Behind the upper rear panel of a 380 V laboratory chiller sits an open-fronted switch box, which the panel has to close. Seen from behind, in mm: x from the centre line, z from the top of the frame's lower shelf.

- Box rim: x -90 to 250, z 160 to 410, 4 in front of the panel's inner face. A foam strip, 10 wide and 6 thick, is squeezed between.
- Breaker and fuse must be reached from outside. Their fronts, 91 x 45 together round (150.5, 335), stand 2.5 proud of the panel.
- A bought hinged cover, 132 x 76, goes over them; its four holes are 116 x 56 apart.
- The mains cord enters the box through an M25 gland. The panel needs its own earth.
- Side panels end at x = ±273; frame posts start at ±270, 17 behind the face. The shelf's edge is 20 behind it; its two 4.5 holes for the panel's M4 screws are 31 behind it, at x = ±230.
- Deck: screws at (±224, 506.5), skirt from z 500 up, plate at 514.8.
- Lower grille's tabs, 30 x 1.2: x = ±180, 13.8 to 15 deep.
- Yearly need: 500.

The panel doubles as the switch box's lid, so every electrical opening has to lie inside the foam strip. The strip encloses x -84 to 244 and z 166 to 404, and breaker window, cover screws, gland and earth stud all fall within it.

The window is 94 x 48 mm, 1.5 mm clear of breaker and fuse on every side. Four M4 clinch nuts round it hold the cover. The gland's hole is 25.5 mm. A pressed-in M5 stud earths the panel, which a loose mains wire could otherwise make live.

I laser-cut it from 1.2 mm steel DC01, fold it and powder-coat it. At 544 mm wide it leaves 1 mm to each side panel. Its 15 mm side folds stiffen it and end 2 mm before the posts. The foot folds in 45 mm over the shelf and carries two clinch nuts for screws from below, with two slots of 31 x 1.8 mm for the grille's tabs. Two more nuts at the top take the deck.

At its full 539.2 mm the foot would leave only 0.4 mm to each post, and a weld bead between post and shelf would keep it from seating. So I cut both ends of the foot back 5 mm, from 15 mm behind the face inward, which leaves 5.4 mm for the bead.

CAD program (FreeCAD, mm):

```python
"""Rear panel, seen from behind: x from the centre line, y up from the floor, z outward from the panel's face.
The top of the frame's lower shelf is at y = Z_SEAM. BOX_X, WINDOW_X, GLAND and PANEL_EARTH count x the other way, so their sign is turned."""

import FreeCAD as App
import Part
from FreeCAD import Vector
from math import sqrt

HALF_W, BEVEL, POST_FACE, SEAM = 315, 22, 20, 1
HALF_D = 365
SHEET = 1.2
Z_SEAM = 655
Z_BAND = 1155
Z_TOP = 1171
Z_PANEL = Z_TOP - 2 * SHEET
PANEL_X = HALF_W - BEVEL - POST_FACE - SEAM
RETURN, FOOT = 15, 45  # edges of the panels
FOOT_CUT = 5  # off each end of the foot, clear of the weld between post and shelf
TAB_X = 180
TAB_W = 30
M4_CLINCH = 5.4
STUD_D = 5
Z_DECK_SCREW = Z_BAND + 6.5
DECK_SCREW_X = 224
FOOT_SCREW_X = 230
FOOT_SCREW_Y = 334
BOX_X = -80
Z_RAIL = 990
WINDOW_X = BOX_X - 70.5
WINDOW = (94, 48)
COVER_HOLES = (58, 28)
GLAND = (-200, 870)
PANEL_EARTH = (-130, 870)
Y, Z = Vector(0, 1, 0), Vector(0, 0, 1)
BOTH = (-1, 1)


def corners(x, y):
    return [(-x, -y), (x, -y), (x, y), (-x, y)]


DECK_SCREWS = [(s * DECK_SCREW_X, Z_DECK_SCREW) for s in BOTH]
COVER_SCREWS = [(u - WINDOW_X, Z_RAIL + v) for u, v in corners(*COVER_HOLES)]


def flange(a, b, t, depth):
    """The sheet bent down from the edge a-b of a plate under z = 0, with an inside radius of t.
    depth: from the top of the plate to the flange's lower edge."""
    along = b - a
    out = along.cross(Z).normalize()

    def p(u, v):
        return a + out * u + Z * v

    def bend(r):
        return p(r / sqrt(2), r / sqrt(2) - 2 * t)

    profile = Part.Wire([
        Part.Arc(p(0, 0), bend(2 * t), p(2 * t, -2 * t)).toShape(),
        Part.makeLine(p(2 * t, -2 * t), p(2 * t, -depth)),
        Part.makeLine(p(2 * t, -depth), p(t, -depth)),
        Part.makeLine(p(t, -depth), p(t, -2 * t)),
        Part.Arc(p(t, -2 * t), bend(t), p(0, -t)).toShape(),
        Part.makeLine(p(0, -t), p(0, 0)),
    ])
    return Part.Face(profile).extrude(along)


def rims(outline, t, depths):
    """Square flanges on the edges of an anticlockwise outline, by their depths; 0 leaves an edge plain."""
    return [flange(a, b, t, depth) for a, b, depth in zip(outline, outline[1:] + outline[:1], depths) if depth]


def discs(points, d):
    return [Part.makeCylinder(d / 2, 3 * SHEET, Vector(x, y, -2 * SHEET)) for x, y in points]


def oblong(point, size, r):
    corner = Vector(point[0] - size[0] / 2, point[1] - size[1] / 2, -2 * SHEET)
    block = Part.makeBox(size[0], size[1], 3 * SHEET, corner)
    return block.makeFillet(r, [e for e in block.Edges if e.BoundBox.ZLength > SHEET])


def upper_panel(cutouts):
    """Its foot is screwed to the frame's lower shelf and takes the grille's tabs."""
    half, low = PANEL_X - 2 * SHEET, Z_SEAM + 2 * SHEET
    outline = [Vector(-half, low, 0), Vector(half, low, 0), Vector(half, Z_PANEL, 0), Vector(-half, Z_PANEL, 0)]
    plate = Part.makeBox(2 * half, Z_PANEL - low, SHEET, Vector(-half, low, -SHEET))
    part = plate.multiFuse(rims(outline, SHEET, [FOOT, RETURN, 0, RETURN])).removeSplitter()
    tools = cutouts + discs(DECK_SCREWS, M4_CLINCH)
    for s in BOTH:
        screw = Vector(s * FOOT_SCREW_X, Z_SEAM - SHEET, FOOT_SCREW_Y - HALF_D)
        tools.append(Part.makeCylinder(M4_CLINCH / 2, 3 * SHEET, screw, Y))
        width, height = TAB_W + 1, SHEET + 0.6
        slot = Vector(s * TAB_X - width / 2, Z_SEAM - 2 * SHEET, SHEET / 2 - RETURN - height / 2)
        tools.append(Part.makeBox(width, 4 * SHEET, height, slot))
        end = Vector(s * half - FOOT_CUT, Z_SEAM - SHEET / 2, -RETURN - FOOT)
        tools.append(Part.makeBox(2 * FOOT_CUT, 2 * SHEET, FOOT, end))
    return part.cut(tools).removeSplitter()


window = [oblong((-WINDOW_X, Z_RAIL), WINDOW, 1)] + discs(COVER_SCREWS, M4_CLINCH)

result = upper_panel(window + discs([(-GLAND[0], GLAND[1])], 25.5) + discs([(-PANEL_EARTH[0], PANEL_EARTH[1])], STUD_D))
Part.show(result)
```
